Inside an electronic pipette a small gear motor turns a screw, and the nut on it pushes twelve pistons; design that screw for 5,000 a year and 15 to 40 °C. In mm above (+) and below (−) the lower face of a ball bearing, 4 bore and 4 wide with an inner ring 5.6 across, the M4×0.7 nut runs between −23.8 and −2.2, and the hollow rod that carries it leaves a 4.25 bore down to −26.2; the motor's 3 mm shaft has a flat 1 from its axis and ends at +5.7, its face is at +15.7, its pocket keeps it from turning but lets it slide 0.5 either way along its axis, and a 7.8 bore surrounds the coupling. The nut pushes the screw toward the motor with 32 N, none of which may reach the motor, and the motor stalls at 32 N mm.

Thrust must end in the bearing, so a 3.2 mm clip sits in a groove directly under the inner ring. Above the ring is a shoulder, and the two leave 0.04 mm of end play. The shoulder is 5.4 mm across, so it touches only the 5.6 mm inner ring.

I turn the screw from 303 stainless, which cuts cleanly and does not rust. Bearing seat, groove and thread are cut in one chucking so that they run true. At the thread's root, stall torque gives 16 × 32 / (π × 3.14³) = 5 MPa, which is little.

The motor's shaft bottoms in a 3.02 mm socket, 5.6 mm deep. As the motor can slide, it takes no thrust there. An M2 × 2.5 set screw bears on its flat. The flat is 1 mm from the axis, so the set screw ends at 3.5 mm, flush with a 7 mm head that clears the bore by 0.4 mm.

Below the bearing the screw is 25.5 mm long. Its last 1.2 mm is reduced to 3 mm to lead the nut on, and full thread starts where the nut's travel ends.

The model, in OpenSCAD:

```openscad
// Lead screw. From its lower end: thread, run in PTFE grease, groove for the thrust clip, bearing seat, and a socket that the motor's shaft bottoms in
// The model's x = 0 is the screw's lower end, and X points to the motor; the bearing's lower face is at x = 25.5.
// MOTOR_X, BEARING_X, SET_SCREW_X, SCREW_END and SCREW_TOP run from the handle's lower end, 41.5 below that face.

$fn = 96;
eps = 0.1;

CLIP_D = 3.2;
CLIP_T = 0.6;
CLIP_GROOVE = 0.7;
MOTOR_X = 57.2;
SHAFT_D = 3;
SHAFT_L = 10;
SCREW_D = 4;
SCREW_END = 16;
SCREW_HEAD_D = 7;
SCREW_TOP = 52.8;
SET_SCREW_X = 49.7;
BEARING_X = 41.5;
BEARING_W = 4;

// A round piece about X, from the corners [x, diameter] of its section.
module turned(rows) {
    rotate([0, 90, 0])
        rotate_extrude()
            polygon([for (row = rows) [row[1] / 2, row[0]]]);
}

module rod(d, x0, x1, bore = 0) {
    turned([[x0, bore], [x0, d], [x1, d], [x1, bore]]);
}

SCREW_GROOVE = BEARING_X - CLIP_T;
SCREW_SHOULDER = BEARING_X + BEARING_W + 0.04;
SCREW_PILOT = 1.2;
SCREW_SOCKET = SCREW_TOP - MOTOR_X + SHAFT_L;

top = SCREW_TOP - SCREW_END;
shoulder = SCREW_SHOULDER - SCREW_END;
groove = SCREW_GROOVE - SCREW_END;

difference() {
    turned([
        [0, 0],
        [0, SCREW_D - 1],
        [SCREW_PILOT, SCREW_D - 1],
        [SCREW_PILOT + 0.5, SCREW_D],
        [shoulder, SCREW_D],
        [shoulder, 5.4],
        [shoulder + 0.5, 5.4],
        [shoulder + 0.5, SCREW_HEAD_D],
        [top - 0.3, SCREW_HEAD_D],
        [top, SCREW_HEAD_D - 0.6],
        [top, SHAFT_D + 0.02],
        [top - SCREW_SOCKET, SHAFT_D + 0.02],
        [top - SCREW_SOCKET, 2.8],
        [top - SCREW_SOCKET - 0.5, 2.8],
        [top - SCREW_SOCKET - 1.34, 0]
    ]);
    rod(SCREW_D + 2 * eps, groove, groove + CLIP_GROOVE, CLIP_D);
    translate([SET_SCREW_X - SCREW_END, 0, 0])
        cylinder(d = 2, h = SCREW_HEAD_D);
}
```
